Please design the right-hand screw of a chain tensioner. It runs in a barrel with a Tr20x4 right-hand thread, 19 mm long, and its other end holds a closed link of 14 mm round bar, which we bend shut and weld once it hangs in the screw. That link is 22 mm wide inside, or 21 mm at its weld.

Take the screw's tip as datum. Wound right in, the barrel's mouth is 127 mm from the tip, and the link's bar must still swing freely beyond it. A hardened 5 x 22 mm dowel, held firmly in the screw, crosses it 4 mm from the tip as a travel stop.

Tension is 24 kN, and each screw is pulled once to 48 kN without lasting harm. It works outdoors, greased. We need 20,000 a year, plus as many with a left-hand thread. The shop can't cut steel above 35 HRC.

The screw has to join a thread to a closed link and withstand a 48 kN pull. I forge it in 42CrMo4, with eye and shank in one piece. The blank is plain, so one die serves both hands. It is tempered to 32 HRC before machining, which the shop can still turn and thread.

The eye is a ring of 16.5 mm round section with a 20 mm hole. It passes through the 21 mm link and leaves the 14 mm bar free to swing. Treated as a thin ring, it sees 48,000 × 18.25 / π = 279 N·m over 441 mm³, or 632 MPa at 48 kN. The ring is thick, though, and its curve raises this to about 910 MPa, in compression, where the bar bears on the hole. At 32 HRC the steel yields at about 850 MPa, so the skin there beds in at the first pull. The whole section yields only at 850 × 16.5³ / 6 = 636 N·m, over twice the moment, so the eye keeps its shape.

The eye's centre is 164.5 mm from the tip and the thread runs 129 mm, so the barrel's mouth stops short of the neck. The dowel's hole is reamed to 4.97 mm for a press fit, and the tip is chamfered to start the thread.

The model, in CadQuery:

```python
"""Eye screw RH."""

from math import radians, tan
import cadquery as cq

THREAD_D, PITCH, FLANK = 20, 4, 15
ROOT_D = 15.5
GROOVE_FLOOR = 1.4
CHAMFER = 1
EYE_D, EYE_HOLE, NECK, NECK_TAPER, NECK_BLEND = 53, 20, 35.5, 33, 10
SCREW_L, THREAD_TURNS, TIP_EDGE = 164.5, 34, 1.5  # from the eye's centre to the tip
STOP_AT = 4
STOP_HOLE = 4.97
THREAD_START = SCREW_L - NECK - THREAD_TURNS * PITCH


def slope(angle):
    return tan(radians(angle))


def thread_groove(floor_d, mouth_d, hand, start, turns):
    """The turns of a trapezoidal groove along z, which begins on +x at start."""
    floor = GROOVE_FLOOR / 2
    mouth = floor + abs(mouth_d - floor_d) / 2 * slope(FLANK)
    helix = cq.Wire.makeHelix(PITCH, PITCH, THREAD_D / 2, lefthand=hand < 0)
    turn = (
        cq.Workplane("XZ")
        .polyline([(floor_d / 2, -floor), (mouth_d / 2, -mouth), (mouth_d / 2, mouth), (floor_d / 2, floor)])
        .close()
        .sweep(helix, isFrenet=True)
        .val()
    )
    return cq.Workplane().newObject(
        [turn.moved(cq.Location((0, 0, start + k * PITCH))) for k in range(turns)]
    )


def make_eye_bolt():
    """The eye with a plain shank; the tip is the origin."""
    ring_r, bar_r, r = (EYE_D + EYE_HOLE) / 4, (EYE_D - EYE_HOLE) / 4, THREAD_D / 2
    shank = (
        cq.Workplane("XZ")
        .moveTo(bar_r - 1, SCREW_L - ring_r)
        .lineTo(0, SCREW_L - ring_r)
        .lineTo(0, 0)
        .lineTo(r, 0)
        .lineTo(r, SCREW_L - NECK_TAPER)
        .tangentArcPoint((bar_r - 1, SCREW_L - ring_r), relative=False)
        .close()
        .revolve(360, (0, 0, 0), (0, 1, 0))
    )
    eye = cq.Solid.makeTorus(ring_r, bar_r).moved(
        cq.Location((0, 0, SCREW_L))
        * cq.Location((0, 0, 0), (1, 0, 0), 90)
        * cq.Location((0, 0, 0), (0, 0, 1), 90)
    )
    return shank.union(cq.Workplane(obj=eye)).edges("%BSPLINE").fillet(NECK_BLEND)


hand = 1

r = THREAD_D / 2 + CHAMFER
stop_hole = (
    cq.Workplane("XZ", origin=(0, 0, STOP_AT))
    .circle(STOP_HOLE / 2)
    .extrude(THREAD_D, both=True)
)

result = (
    make_eye_bolt()
    .edges("<Z")
    .chamfer(TIP_EDGE)
    .cut(thread_groove(ROOT_D, 2 * r, hand, THREAD_START, THREAD_TURNS))
    .cut(stop_hole)
)
```
